Please design the plate that ties a servo motor to the side of a pulley housing. Zero is the drive shaft's axis; the foot is 22 mm below it and the plate must not go lower.

The housing has a 30 mm H7 bore round the shaft, free for 2.8 mm from its side face, and M4 threads on a 29 mm square. A 20 mm pulley hub turns through the plate. The motor, on the housing's side, has its axis 63.8 mm up, a 50 mm pilot 3 mm high whose last 0.5 mm is chamfered, and M4 screws on a 70 mm circle into tapped strips on the far side. A 2.5 mm steel sheet lies between flange and plate, open 54.6 × 18 mm round the pilot. The motor must drop 3 mm to fit the belt and rise 1 mm to tighten it, against about 200 N. A belt cover stands on M3 posts at ±24, 11 down, and ±14.5, 93.5 up. 200 a year.

The two shafts must stay parallel and at a set distance, so one flat plate locates both ends. It measures 61 × 122 × 6 mm, and 8 mm over the spigot and cheeks, so it is milled from 10 mm thick 6061 bar. It is anodised black.

A spigot of 29.95 mm, 2 mm high, centres it in the housing bore. The 22 mm hole through it clears the hub by 1 mm. Countersunk M4 holes keep the screw heads out of the belt's way.

The motor's pilot and screws sit in upright slots with 4 mm of travel, centred 1 mm below the nominal axis: 3 mm down, 1 mm up.

The sheet uses up 2.5 mm of the 3 mm pilot, which leaves only its 0.5 mm chamfer in the plate. Two cheeks, 12 mm tall and 54 mm across, therefore stand 2 mm forward through the sheet's opening and guide the pilot over 2 mm. Beside the pilot slot 5.4 mm of plate remains on each side.

The part in CadQuery (millimetres):

```python
"""Motor plate. x = 0 is the plane of both shafts, y = 0 the face on the housing, z = 0 the foot, 22 mm below the drive shaft's axis."""

from math import sqrt
import cadquery as cq

CLEAR = {2: 2.4, 2.5: 2.7, 3: 3.4, 4: 4.5, 5: 5.5, 6: 6.6}
SUNK_HEAD = 2.24  # ISO 10642, times the thread's diameter
LEAD_IN = 0.3
AXIS_Z = 22
FACE_SQUARE = 29
PLATE_W, PLATE_H, PLATE_T = 61, 122, 6
SPIGOT_D, SPIGOT_H, PLATE_BORE, SLOT_TRAVEL = 29.95, 2, 22, 4
CHEEK_SPAN = 54
CHEEK_L = 12
COVER_SCREWS = [(-24, 11), (24, 11), (-14.5, 115.5), (14.5, 115.5)]  # x, z
STAGE_CENTRES = 63.8
MOTOR_Z = AXIS_Z + STAGE_CENTRES
PILOT_D = 50
MOTOR_PCD = 70
PILOT_SLOT = PILOT_D + 0.1
SLOT_Z = MOTOR_Z - 1
MOTOR_SQUARE = MOTOR_PCD / sqrt(2)


def square(side, middle=0):
    """Four places on a square whose middle lies so far up."""
    return [(i * side / 2, middle + j * side / 2) for i, j in ((-1, -1), (1, -1), (1, 1), (-1, 1))]


plate = (
    cq.Workplane("XY")
    .box(PLATE_W, PLATE_T, PLATE_H, centered=(True, False, False))
    .copyWorkplane(cq.Workplane("XZ", origin=(0, 0, AXIS_Z)))
    .circle(SPIGOT_D / 2)
    .extrude(SPIGOT_H)
    .faces("<Y")
    .edges()
    .chamfer(LEAD_IN)
    .copyWorkplane(cq.Workplane("XZ", origin=(0, 0, SLOT_Z)))
    .rect(CHEEK_SPAN, CHEEK_L)
    .extrude(SPIGOT_H)
    .copyWorkplane(cq.Workplane(cq.Plane((0, PLATE_T, 0), (-1, 0, 0), (0, 1, 0))))
    .pushPoints(square(FACE_SQUARE, AXIS_Z))
    .cskHole(CLEAR[4], SUNK_HEAD * 4, 90)
)

openings = (
    cq.Workplane("XZ")
    .pushPoints([(0, AXIS_Z)])
    .circle(PLATE_BORE / 2)
    .pushPoints(COVER_SCREWS)
    .circle(3 / 2)
    # Slots for a 60 mm servo flange, which tension the short belt
    .pushPoints([(0, SLOT_Z)])
    .slot2D(SLOT_TRAVEL + PILOT_SLOT, PILOT_SLOT, 90)
    .pushPoints(square(MOTOR_SQUARE, SLOT_Z))
    .slot2D(SLOT_TRAVEL + CLEAR[4], CLEAR[4], 90)
    .extrude(PLATE_T, both=True)
)

result = plate.cut(openings)
```
